The waist of a desktop robot arm turns on one ball bearing. This part stands still inside it and also holds the horn against which the waist servo turns. Heights are from its underside.

- Bearing: 35 mm bore, 7 mm wide, lower face at 2 mm. Only the inner ring may be touched, up to 38 mm diameter.
- A flat ring, 38 mm outside and 22 mm inside, clamps the inner ring from above with four M3 screws on a 29 mm circle, at 0°, 90°, 180° and 270°.
- Below: four spacers with 6 mm M3 studs, on the same circle at 45° to those.
- Servo horn: 21 mm disc, 2 mm thick, its face at 6.1 mm, with four M2 threads on a 14 mm circle at 0°, 90°, 180° and 270°.
- Loads when the arm jams: 2.5 N m tilt, 1.08 N m torque.
- 1,500 a year.

Bearing and horn must share an axis, so the part is turned from 6061-T6 bar, with seat, shoulder and horn recess cut in one chucking.

The spigot is 35.01 mm, a light press in the bearing. Its shoulder is 38 mm across and touches the inner ring only. The spigot ends 6.8 mm above the shoulder, 0.2 mm short of the ring's width, so the clamp ring bears on the bearing and not on the hub.

The horn drops into a 21.2 mm recess, 2.7 mm deep. Four 2.4 mm holes let its M2 screws in from below; at 1.08 N m each takes 1.08/(4 × 0.007) = 39 N.

Eight M3 threads go right through on the 29 mm circle. They leave 2.4 mm to the recess and 1.5 mm to the spigot's surface. Chamfers of 0.4 mm lead the bearing and the horn in.

The model, in FreeCAD:

```python
"""Bearing hub. Stands still: the inner ring sits on its spigot, the waist horn in its recess."""

import math
import FreeCAD as App
import Part
from FreeCAD import Vector

SHEET = 2
M3 = 3
M2_CLEAR = 2.4
LEAD_IN = 0.4
SPIGOT_PRESS = 0.01
EAR_Z = 26.6
EAR_T = 2.5
EAR_TOP = EAR_Z + EAR_T
HORN_D, HORN_FACE, HORN_PCD = 21, 47.5, 14  # aluminium disc, tapped M2
FOOT_TOP = 12
BEARING_BORE = 35
BEARING_W = 7
INNER_LAND_D = 38
FOOT_SPACER_L = 6
HUB_FLANGE_T, HUB_PCD, HUB_BORE = 2, 29, 7
CLAMP_GAP = 0.2  # the inner ring stands proud of its spigot by more than its width strays
SPLINE_FLOAT = 0.5  # the waist spline has no centre screw and floats endwise in its horn, so it carries no weight
HUB_RECESS_D = HORN_D + 0.2
HUB_Z = FOOT_TOP + FOOT_SPACER_L
BEARING_Z = HUB_Z + HUB_FLANGE_T
FLOOR_Z = BEARING_Z + BEARING_W
FLOOR_TOP = FLOOR_Z + SHEET
POST_L = 12
DECK_Z = FLOOR_TOP + POST_L
DECK_TOP = DECK_Z + SHEET
WAIST_SERVO_Z = DECK_TOP + EAR_TOP
HUB_SEAT = WAIST_SERVO_Z - HORN_FACE - SPLINE_FLOAT - HUB_Z


def polar(radius, angle):
    return (radius * math.cos(math.radians(angle)), radius * math.sin(math.radians(angle)))


def circle_of(diameter, count, start=0):
    return [polar(diameter / 2, start + 360 * k / count) for k in range(count)]


HORN_HOLES = circle_of(HORN_PCD, 4)
HUB_BOLTS, CLAMP_BOLTS = circle_of(HUB_PCD, 4, 45), circle_of(HUB_PCD, 4)
HUB_SPIGOT_D = BEARING_BORE + SPIGOT_PRESS
HUB_H = HUB_FLANGE_T + BEARING_W - CLAMP_GAP

# half section as (radius, height), lead-in chamfers included
section = [
    (HUB_BORE / 2, 0),
    (INNER_LAND_D / 2 - LEAD_IN, 0),
    (INNER_LAND_D / 2, LEAD_IN),
    (INNER_LAND_D / 2, HUB_FLANGE_T),
    (HUB_SPIGOT_D / 2, HUB_FLANGE_T),
    (HUB_SPIGOT_D / 2, HUB_H - LEAD_IN),
    (HUB_SPIGOT_D / 2 - LEAD_IN, HUB_H),
    (HUB_RECESS_D / 2 + LEAD_IN, HUB_H),
    (HUB_RECESS_D / 2, HUB_H - LEAD_IN),
    (HUB_RECESS_D / 2, HUB_SEAT),
    (HUB_BORE / 2, HUB_SEAT),
]
profile = Part.Face(Part.makePolygon([Vector(r, 0, z) for r, z in section + section[:1]]))
hub = profile.revolve(Vector(0, 0, 0), Vector(0, 0, 1), 360)

holes = [Part.makeCylinder(M3 / 2, HUB_H + 2, Vector(x, y, -1)) for x, y in HUB_BOLTS + CLAMP_BOLTS]
holes += [Part.makeCylinder(M2_CLEAR / 2, HUB_H + 2, Vector(x, y, -1)) for x, y in HORN_HOLES]
hub = hub.cut(holes)

result = hub
Part.show(result)
```
